Please design a weld-in connection for the vacuum reserves of a glass lifter. It gives a thin steel tank a G1/4 port.

It fits an 18.3 mm hole, in either a 3 mm or a 5 mm wall. The fittings have a 9 mm long male thread, sealed with thread compound, and a hexagon of 17 mm across flats that comes down on the port's outer face. One port in each tank is the drain, in a 3 mm wall that is then the lowest, so water must not be held back by a lip inside.

The joint must be airtight at full vacuum and stand knocks on the hose fittings. A lifter has two tanks with three ports each, which makes 1,200 pieces a year.

A 3 mm wall can't hold a G1/4 thread, so the boss supplies the length. It is a plain round piece, turned from S235 bar, which welds well to the tank.

The 18 mm spigot centres it in the hole. It is 3 mm long, flush with the thinner wall's inside, so the drain has no lip. Above it the body is 22 mm across and 12 mm high. Its shoulder laps the hole by nearly 2 mm all round and carries the weld on the outside, where it can be seen and tested.

The outer face, 21 mm across inside its chamfer, also takes the whole fitting, whose hexagon measures 19.6 mm over its corners. The thread runs right through, 15 mm, so a 9 mm male thread never bottoms. It is tapped after welding, because heat would distort it. Both outer edges have 0.5 mm chamfers.

The part in CadQuery (millimetres):

```python
"""Port boss. Tapped G1/4."""

import cadquery as cq

G14 = 13.157
TANK_WALL = 3
PORT_BOSS_D = 22
PORT_BOSS_H = 12
PORT_SPIGOT_D = 18

boss = (
    cq.Workplane("XY")
    .circle(PORT_BOSS_D / 2)
    .extrude(PORT_BOSS_H)
    .faces(">Z")
    .edges()
    .chamfer(0.5)
)
spigot = (
    cq.Workplane("XY")
    .circle(PORT_SPIGOT_D / 2)
    .extrude(-TANK_WALL)
    .faces("<Z")
    .edges()
    .chamfer(0.5)
)
bore = (
    cq.Workplane("XY", origin=(0, 0, -TANK_WALL))
    .circle(G14 / 2)
    .extrude(TANK_WALL + PORT_BOSS_H)
)

result = boss.union(spigot).cut(bore)
```
